Two flat steel levers, each 5.25 mm thick at the joint, lie face to face and swing 36° on one pin. Design the pin.

Take the joint face as z = 0. The front lever has a 7.00 mm bore with a 90° countersink opening to 9.5 mm at z = 5.25; the pin must be fast in it. The rear lever turns on the pin. It has an 8.50 mm bore and, from its outer face at z = −5.25, a counterbore 11.4 mm across and 2.02 mm deep.

Nothing may stand proud of either outer face. The rear lever must stay free after the pin is fixed, with a few hundredths of a millimetre of play at most. The worst squeeze puts 4,940 N of shear across z = 0. The joint is oiled and used by hand. Quantity: 50,000 a year.

Fixing a pin by upsetting normally squeezes the whole stack, and here one lever must stay free. So the pin is stepped. An 8.47 mm journal ends in a shoulder that seats on the front lever at z = 0, and the setting force goes into that lever alone.

The journal is 3.25 mm long and the rear bore 3.23 mm, which leaves 0.02 mm of end play. On diameter the clearance is 0.03 mm. The head, 11 mm across and 2 mm high, sits in the counterbore level with the outer face.

The tail is 7.02 mm, 0.02 mm tight in its bore, and is spun out to 9.5 mm in the countersink. Shear there is 4,940 / 38.7 mm² = 128 MPa.

I cold-head it from 23MnB4 wire, then harden and grind the journal. The tail stays soft so that it can be spun. The blank's tail needs about 0.5 mm of extra length to fill the countersink.

The part in CadQuery (millimetres):

```python
"""Rivet. As set: head, journal, and the tail upset flush into the front lever's countersink."""

import cadquery as cq

HEAD_T = 10.5
FACE = HEAD_T / 2
TAIL_D = 7
SINK_D = 9.5
BORE_D = 8.5
RIVET_HEAD_D = 11
RIVET_HEAD_H = 2
PLAY = 0.03
TIGHT = 0.02

journal, tail, under = (BORE_D - PLAY) / 2, (TAIL_D + TIGHT) / 2, RIVET_HEAD_H - FACE
result = (
    cq.Workplane("XZ")
    .polyline([
        (0, -FACE), (RIVET_HEAD_D / 2, -FACE), (RIVET_HEAD_D / 2, under), (journal, under), (journal, 0), (tail, 0),
        (tail, FACE - SINK_D / 2 + tail), (SINK_D / 2, FACE), (0, FACE),
    ])
    .close()
    .revolve(360, (0, 0, 0), (0, 1, 0))
)
```
